The housing of a servo motor holds the stator and joins the two end shields, which stand 177 mm apart. Measure from its front face.

- Front shield: ring of 88 mm, reaching 6 mm in; M5 screws at (±26, ±43.3), reaching 12.8 mm in.
- Rear shield: ring of 91 mm, reaching 6 mm in; M4 screws at (±43.3, ±26), reaching 7.5 mm in.
- Stator stack: 90 +0.06/−0.04 mm, 120 mm long, front end at 32.5, entering from the rear. It must not slip at 27 N m with everything at 130 °C, and its heat leaves through this part.
- A 4 mm pin, 148.5 from the front on the underside, guides the stack by a notch.
- M8 mounting screws with 13 mm heads pass along the outside, on the diagonals of a 115 mm circle.
- Body within 110 mm square. Yearly need: 5,000.

The section is the same from end to end, so it is extruded in 6063 and sawn, without the draft that a casting would need in a long bore. All seats are then bored in one chucking, which keeps the shields and the stator in line.

The body is 100 mm square with a channel in each corner, rounded at 8 mm, where the M8 heads pass. Solid lobes between the channels hold the threads, with about 4 mm of metal round each M5.

The stator's seat is 89.82 ±0.02 mm, a shrink fit of 0.12 to 0.26 mm. At 130 °C the aluminium outgrows the iron by 0.11 mm, so the loosest pair still grips. Heated to 180 °C, the bore opens by about 0.33 mm and the stack drops in freely.

The bore steps down from 91 mm at the rear to 88 mm at the front. The stack therefore passes the rear seat untouched and stops on a shoulder at 32.5 mm.

The part in CadQuery (millimetres):

```python
"""Housing. Its front face lies at z = 0 and its rear at z = -177.

STACK_Z, STACK_END and PIN_Z count from the front shield's flange face, which lies FLANGE_T ahead of the housing.
"""

import cadquery as cq
from math import radians, tan

FRAME = 100
LOBE = 65  # width of a side between two corner channels
CHANNEL_R = 8
EDGE_R = 1.5
SEAM = 0.4
FLANGE_T = 8.5
HOUSING_L = 177
LEAD_IN = 0.5
SCREW_ACROSS, SCREW_OUT = 26, 43.3
FRONT_SCREWS = [(i * SCREW_ACROSS, j * SCREW_OUT) for i, j in ((1, 1), (-1, 1), (-1, -1), (1, -1))]
REAR_SCREWS = [(y, x) for x, y in FRONT_SCREWS]
FRONT_THREAD, REAR_THREAD = 16, 12  # depths in the housing
TAP_DRILL = {2.5: 2.05, 3: 2.5, 4: 3.3, 5: 4.2, 6: 5}
FRONT_SEAT = 88
REAR_SEAT = 91
RING_L = 6
SHEET = 0.5
SHEETS = 240
STACK_L = SHEET * SHEETS
STACK_Z = -41
STACK_END = STACK_Z - STACK_L
STATOR_D = 90
SHRINK = 0.18  # 0.12 to 0.26 within the limits: a housing at 130 C still grips
PIN_D = 4
PIN_HOLE = 3.98
PIN_Z = STACK_END + PIN_D


def slope(length, angle):
    return abs(length) * tan(radians(angle))


def section(*corners):
    """The half section (radius, z) of something round."""
    return cq.Workplane("XZ").polyline(corners).close()


def drilled(d, thread):
    """A tap hole is two pitches deeper than its thread."""
    return thread + 2 * (d - TAP_DRILL[d])


def tapped(d, depth):
    """A blind tapped hole below z = 0."""
    core, floor = TAP_DRILL[d] / 2, -drilled(d, depth)
    profile = section((0, 0), (d / 2, 0), (d / 2, -depth), (core, -depth), (core, floor), (0, floor - slope(core, 20)))
    return profile.revolve(360, (0, 0), (0, 1)).val()


def housing_bore():
    """(radius, z) from the rear: the rear shield's seat, the stator's seat with its shoulder, the front shield's seat."""
    rear, stator, front = REAR_SEAT / 2, (STATOR_D - SHRINK) / 2, FRONT_SEAT / 2
    shoulder, step = STACK_Z + FLANGE_T, -HOUSING_L + RING_L + 1
    return [(rear + LEAD_IN, -HOUSING_L), (rear, -HOUSING_L + 2 * LEAD_IN), (rear, step), (stator, step + 2), (stator, shoulder), (front, shoulder), (front, -2 * LEAD_IN), (front + LEAD_IN, 0)]


# The motor's cross-section: a square with a channel in each corner.
housing = (
    cq.Workplane("XY")
    .rect(FRAME, LOBE)
    .extrude(-HOUSING_L)
    .union(cq.Workplane("XY").rect(LOBE, FRAME).extrude(-HOUSING_L))
    .edges("|Z and (>X or <X or >Y or <Y)")
    .fillet(EDGE_R)
)
channels = housing.edges("|Z").filter(
    lambda e: abs(abs(e.Center().x) - LOBE / 2) < 0.1 and abs(abs(e.Center().y) - LOBE / 2) < 0.1
)
housing = channels.fillet(CHANNEL_R).faces("<Z").edges().chamfer(SEAM)

bore = section((0, -HOUSING_L), *housing_bore(), (0, 0)).revolve(360, (0, 0), (0, 1))
housing = housing.cut(bore)

front_thread, rear_thread = tapped(5, FRONT_THREAD), tapped(4, REAR_THREAD)
front = cq.Workplane("XY")
rear = cq.Workplane(cq.Plane(origin=(0, 0, -HOUSING_L), xDir=(1, 0, 0), normal=(0, 0, -1)))
housing = housing.cut(front.pushPoints(FRONT_SCREWS).eachpoint(lambda loc: front_thread.moved(loc), True))
housing = housing.cut(rear.pushPoints(REAR_SCREWS).eachpoint(lambda loc: rear_thread.moved(loc), True))

pin_hole = cq.Workplane("XZ").center(0, PIN_Z + FLANGE_T).circle(PIN_HOLE / 2).extrude(FRAME / 2)
housing = housing.cut(pin_hole)  # reamed for the stator pin, underneath

result = housing
```
